The painted tail of a robot mower's body needs a dark accent across its upper part. It carries no load but its own weight and the knocks of a garden. Datum: ground under the drive axle; z up, y aft.

- It lies on the tail's skin, without holes in the body.
- On the centre line the skin is at y 401.5 at z 186, y 388.5 at z 210 and y 387.5 at z 220.
- In plan the skin curves forward. At z 186 it has come forward by 12 mm at 65 mm beside the centre line, 28 mm at 99 mm and 48 mm at 127 mm.
- Free height on the tail: z 145 to 225 within 65 mm of the centre line, between a grip plate and the top panel. Farther out the body's top edge falls, to about z 208 at 141 mm.
- It must not catch on shrubs.
- Full sun, rain, hosing.
- One per mower, 50,000 a year.

No holes are allowed and there is no load, so the trim is a thin moulding bonded to the skin. ASA in its own dark colour stands the sun without paint.

Its inner face follows the tail with 0.1 mm left for the bond. Drawn for 1.8 mm, it comes out 1.7 mm thick below z 210 and up to 2.1 mm at its top edge, as the skin's lean changes there. So little stands out for a branch to catch.

Seen from behind, the middle is a band from z 190 to 216. Beyond 72 mm from the centre line the lower edge rises, and the band narrows into two wings that sweep down to z 186, 141 mm out. A groove 1.8 mm high and 0.8 mm deep crosses the middle 160 mm at z 203; 0.9 mm of wall remains behind it.

The outline is cut straight aft. The cavity therefore leaves in that direction, although the piece curves round the tail, and the mould needs no slides.

The part in CadQuery (millimetres):

```python
"""Rear trim."""

import math
import cadquery as cq

DRAFT = 1
BOND = 0.1
CHIN_Z, CHIN_X, CHIN_END = 119, 121, (185, -133)
FLANK_PLAN = [(185, -40), (185, 40), (182, 120), (177, 205), (171.5, 275), (165, 311), (153, 337), (135, 358), (105, 379), (69, 395.5),
    (36, 405), (0, 408.5)]
FLANK_LEVELS = [(96, 0, 0), (125, 1.2, 0.6), (143, 4, 1), (150, 5.1, 3), (186, 10.6, 7), (210, 14.3, 20), (220, 15.8, 21), (256, 21.4, 52)]
TRIM_PLAN = [(0, 190, 0), (72, 190, 3), (87, 203, 3), (112, 197, 60), (141, 186, 0), (142, 190, 0), (114, 203, 60), (66, 216, 200),
    (0, 216, 0)]
OVERLAY, TRIM_GROOVE_Z = 1.8, 203


def tan(degrees):
    return math.tan(math.radians(degrees))


def shifted(points, insets):
    """Points of an anticlockwise plan curve, each moved square to it by its inset."""
    ring, out = [points[0], *points, points[-1]], []
    for before, point, after, depth in zip(ring, ring[1:], ring[2:], insets):
        legs = [(cq.Vector(*b) - cq.Vector(*a)).normalized() for a, b in ((before, point), (point, after)) if a != b]
        inward = cq.Vector(0, 0, 1).cross(sum(legs, cq.Vector())).normalized()
        out.append((point[0] + inward.x * depth, point[1] + inward.y * depth))
    return out


def curve(points, like):
    """A spline through points, paced like the plan curve that they come from, so that lofts between such splines don't twist."""
    marks = [0.0]
    for a, b in zip(like, like[1:]):
        marks.append(marks[-1] + math.dist(a, b))
    return cq.Edge.makeSpline([cq.Vector(*p) for p in points], parameters=marks)


def closed_by(edge, *corners):
    """A wire of the edge, closed through the corners."""
    way = [edge.endPoint(), *(cq.Vector(*c) for c in corners), edge.startPoint()]
    return cq.Wire.assembleEdges([edge, *(cq.Edge.makeLine(a, b) for a, b in zip(way, way[1:]))])


def sides(depth=0):
    """All that lies within flanks and tail, with a plain front well clear of the trim."""
    plan = [CHIN_END, *FLANK_PLAN, *((-x, y) for x, y in [CHIN_END, *FLANK_PLAN][-2::-1])]
    rings = []
    for k, (z, at_flank, at_tail) in enumerate(FLANK_LEVELS):
        lower, upper = FLANK_LEVELS[max(k - 1, 0)], FLANK_LEVELS[min(k + 1, len(FLANK_LEVELS) - 1)]
        lean, draft = (upper[2] - lower[2]) / (upper[0] - lower[0]), (z - CHIN_Z) * tan(DRAFT)
        aft = [min(max((y - 40) / 160, 0), 1) for _, y in plan]
        tail = [max((y - 250) / 158, 0) for _, y in plan]
        drawn = [(x * (1 - (a * at_flank + (1 - a) * (z - FLANK_LEVELS[0][0]) * tan(0.7)) / 180), y - t * at_tail)
            for (x, y), a, t in zip(plan, aft, tail)]
        ring = shifted(drawn, [depth * math.hypot(1, lean * t) for t in tail])
        ring[0], ring[-1] = ((x, y + draft + depth * 0.7) for x, y in (ring[0], ring[-1]))
        around = curve([(x, y, z) for x, y in ring], plan)
        rings.append(closed_by(around, (-CHIN_X, -180, z), (CHIN_X, -180, z)))
    return cq.Solid.makeLoft(rings, True)


def overlay(plan):
    """A thin moulding that lies on the shell's tail."""
    right = [(x, z) for x, z, _ in plan]
    left = [(-x, z) for x, z in reversed(right) if x]
    # The corners on the centre line don't turn
    points = [p for p in right + left if p[0]]
    blank = cq.Workplane("XZ", origin=(0, 300, 0)).polyline(points).close().extrude(-120)
    for radius in sorted({r for _, _, r in plan if r}):
        corners = [(x, z) for x, z, r in plan if r == radius]
        blank = (
            blank.edges("|Y")
            .filter(lambda e: (round(abs(e.Center().x)), round(e.Center().z)) in corners)
            .fillet(radius)
        )
    return blank.intersect(cq.Workplane(obj=sides(-BOND - OVERLAY))).cut(cq.Workplane(obj=sides(-BOND)))


groove = (
    cq.Workplane("XY", origin=(0, 360, TRIM_GROOVE_Z))
    .box(160, 120, 1.8)
    .cut(cq.Workplane(obj=sides(-BOND - 1)))
)
trim = overlay(TRIM_PLAN).cut(groove)

result = trim
```
